Holding a fan motor upright over a suction inlet is this part's job, in a small indoor toy made 200,000 times a year. Heights are from the floor, on the fan's axis. The inlet is a round drum 32.7 mm across with its top at 6.2 mm, and a duct 12.7 mm wide, with its top level with the drum's, runs into it from the front; two posts, 20 mm to either side and 13.7 mm high, take 1.7 mm screws. The motor is a can of 8.5 × 20 mm with its face at 14.7 mm and its shaft pointing down; it gives up to 1.4 mN m and sheds about 1.8 W. Its 28 mm impeller turns at 34,000 rpm, with its disc's top at 12.5 mm at the rim and 13.2 mm at the hub, and throws air outward, which must get away freely.

Centring matters most at 34,000 rpm, so one ABS moulding locates both motor and inlet. A cup slips 1.3 mm over the drum with 0.08 mm of play all round, and two ears take the screws.

The cup's roof is 1 mm thick, with its underside at 13.7 mm: 1.2 mm over the impeller's rim and 0.5 mm over its hub. Gaps 18 mm wide between the cup's four legs, and four slots in its roof, let the air out. The front gap also straddles the duct, with over 2.5 mm to spare on each side.

The motor stands in a sleeve 10 mm high with 0.1 mm of play at its foot, which leaves its upper half bare to cool. Two hooks reach over its end. They lean in by 0.3 mm at their barbs, so they grip the can and keep it from turning against the torque, with no glue. They lean in from the roof up, so at the sleeve's top they already stand 0.12 mm a side inside the can's outline: there is no play between them there, and the motor spreads the closed sleeve by 0.25 mm as it goes in. The hooks taper by 3° a side, so that the core can shut between them and form the barbs without a slide. How the grip lasts in a warm frame is to be tested.

CAD program (OpenSCAD, mm):

```openscad
// Fan frame. A cup whose four legs slip over the plenum, which is the inlet's drum, with outlets between them and in its top, and a sleeve with two sprung hooks for the motor.

$fn = 96;
eps = 0.01;

WALL = 1.0;
DRAFT = 1.0;
SHUT_DRAFT = 3.0;  // of faces on which a mould's cavity shuts on its core
SIDES = [1, -1];  // left, right
SCREW_CLEAR = 1.9;
// the cup's play all round on the inlet's drum, and how deep it slips over it before the screws are driven
SEAT_PLAY = 0.08;
SEAT_DEEP = 1.3;
DUCT_TOP = 6.2;
PLENUM_R = 16.35;
EAR_R = 2.2;
FAN_MOTOR_D = 8.5;
FAN_MOTOR_LONG = 20;
CUP_R = 17.5;
CUP_TOP = 14.7;
CUP_GAP = 18;
FAN_EAR_X = 20;
SLEEVE_TOP = CUP_TOP + FAN_MOTOR_LONG / 2;
SLEEVE_PLAY = 0.1;
// two hooks reach over the motor's end; they are so wide at their barbs
HOOK_W = 3;
HOOK_BARB = 0.5;
HOOK_Z = CUP_TOP + FAN_MOTOR_LONG + 0.1;
HOOK_PRESS = 0.3;  // they lean in and keep the can from turning; under their barbs they are drawn so far into it
OUTLET = [10.5, 16.2];

under = CUP_TOP - WALL;
foot = DUCT_TOP - SEAT_DEEP;
seat = (FAN_MOTOR_D + SLEEVE_PLAY) / 2;
lip = PLENUM_R + SEAT_PLAY;
back = FAN_MOTOR_D / 2 + 1.25;
barb = FAN_MOTOR_D / 2 - HOOK_PRESS - HOOK_BARB;

// A block that reaches x and y to either side of the axis at z0, and narrows toward z1 by the draft.
module slab(x, y, z0, z1, draft = 0) {
    by = (z1 - z0) * tan(draft);
    translate([0, 0, z0])
        linear_extrude(height = z1 - z0, scale = [(x - by) / x, (y - by) / y])
            square([2 * x, 2 * y], center = true);
}

// A round post of radius r at z1, which widens toward z0 by the draft.
module post(r, z0, z1, draft = DRAFT) {
    translate([0, 0, z0])
        cylinder(h = z1 - z0, r1 = r + (z1 - z0) * tan(draft), r2 = r);
}

// A ring that is parted by spokes.
module arc_slots(inner, outer, count, spoke) {
    difference() {
        circle(outer);
        circle(inner);
        for (k = [0 : count - 1])
            rotate(45 + k * 360 / count)
                translate([outer / 2, 0])
                    square([outer + 1, spoke], center = true);
    }
}

// The hooks taper between its flanks.
module hook_wedge(play = 0) {
    z0 = under - eps;
    w = HOOK_W / 2 + (HOOK_Z - z0) * tan(SHUT_DRAFT) + play;
    slab(CUP_R, w, z0, HOOK_Z + 2, SHUT_DRAFT);
}

// What the mould's core fills between the hooks, up to their barbs.
module hook_window() {
    intersection() {
        hook_wedge(eps);
        post(FAN_MOTOR_D / 2 - HOOK_PRESS, under - eps, HOOK_Z);
    }
}

module cup() {
    rotate_extrude()
        polygon([
            [1.8, under],
            [lip - 0.12, under],
            [lip, foot + 0.4],
            [lip + 0.3, foot],
            [CUP_R - 0.1, foot],
            [CUP_R, under],
            [CUP_R, CUP_TOP],
            [seat + 1.15, CUP_TOP],
            [seat + 1.05, SLEEVE_TOP],
            [seat + 0.3, SLEEVE_TOP],
            [seat + 0.1, SLEEVE_TOP - 0.6],
            [seat, CUP_TOP],
            [1.8, CUP_TOP]
        ]);
}

module hooks() {
    intersection() {
        hook_wedge();
        post(back, CUP_TOP - eps, HOOK_Z + 1.5, DRAFT / 2);
    }
}

module ears() {
    translate([0, 0, under])
        linear_extrude(height = WALL)
            difference() {
                hull()
                    for (side = SIDES)
                        translate([side * FAN_EAR_X, 0]) circle(EAR_R);
                circle(CUP_R - 0.5);
                for (side = SIDES)
                    translate([side * FAN_EAR_X, 0]) circle(SCREW_CLEAR / 2);
            }
}

difference() {
    union() {
        cup();
        hooks();
        ears();
    }

    // between the hooks and their barbs
    hook_window();
    slab(barb, HOOK_W, HOOK_Z - eps, HOOK_Z + 0.6, -DRAFT);
    slab(barb, HOOK_W, HOOK_Z + 0.5, HOOK_Z + 2, -40);

    // between the legs
    for (turn = [0, 90])
        rotate(turn)
            slab(CUP_GAP / 2, CUP_R + 1, foot - 1, under - WALL, DRAFT);

    // outlets in the top
    translate([0, 0, under - eps])
        linear_extrude(height = WALL + 2 * eps)
            arc_slots(OUTLET[0], OUTLET[1], 4, 4);
}
```
